On a 20 mm shaft turning at 28 rpm above a bottle lifter, two blades each carry a soft edge that knocks back any bottle lying on top of another without denting it. Measured from the shaft's axis, the lifter belt is 171 mm away, each 5 mm blade reaches out to 80 mm, and a row of four M5 screws sits at 70 mm, 170 mm apart and starting 30 mm from the blade's end; a 570 mm clamp strip covers 60 to 80 mm. The gap over the belt must be 53 mm for a 40 mm bottle and adjustable at least from 40 to 70 mm for other sizes, and 120 pieces are needed a year.

Nitrile rubber 3 mm thick gives way when it meets a bottle and stands daily wiping. The flap is 570 mm long to match its clamp strip, and 74 mm high.

Set for the 40 mm bottle, the edge lies 118 mm from the axis, which gives the 53 mm gap. It then stands 38 mm beyond the blade, so rubber and not steel meets the bottles.

Four slots, 5.5 mm wide, let the edge move 16 mm outward or 20 mm inward, for gaps of 37 to 73 mm. At the outermost setting the inner edge lies at 60 mm, so the strip still grips over its full width. At the innermost it lies at 24 mm, clear of the shaft.

Laser cutting makes the outline and slots in one pass, and 120 a year don't need a cutting die.

CAD program (CadQuery, mm):

```python
"""Paddle flap."""

import cadquery as cq

FLAP_L = 570
BLADE_T = 5
FLAP_R, FLAP_SET, FLAP_SCREW_R = 118, (-16, 20), 70  # the flaps pass 53 over the belt, one bottle and not two; their slots give 37 to 73
FLAP_SCREW_X = [30 + 170 * k for k in range(4)]
CLEARANCE = {3: 3.4, 4: 4.5, 5: 5.5, 6: 6.6, 8: 9}

rear = -BLADE_T / 2
thickness = 3
low = FLAP_SCREW_R + FLAP_SET[0] - 10
slot_z = FLAP_SCREW_R + sum(FLAP_SET) / 2
slot_l = FLAP_SET[1] - FLAP_SET[0] + CLEARANCE[5]

result = (
    cq.Workplane("XZ", origin=(0, rear, 0))
    .moveTo(0, low)
    .rect(FLAP_L, FLAP_R - low, centered=False)
    .extrude(thickness)
    .pushPoints([(x, slot_z) for x in FLAP_SCREW_X])
    .slot2D(slot_l, CLEARANCE[5], 90)
    .cutBlind(thickness)
)
```
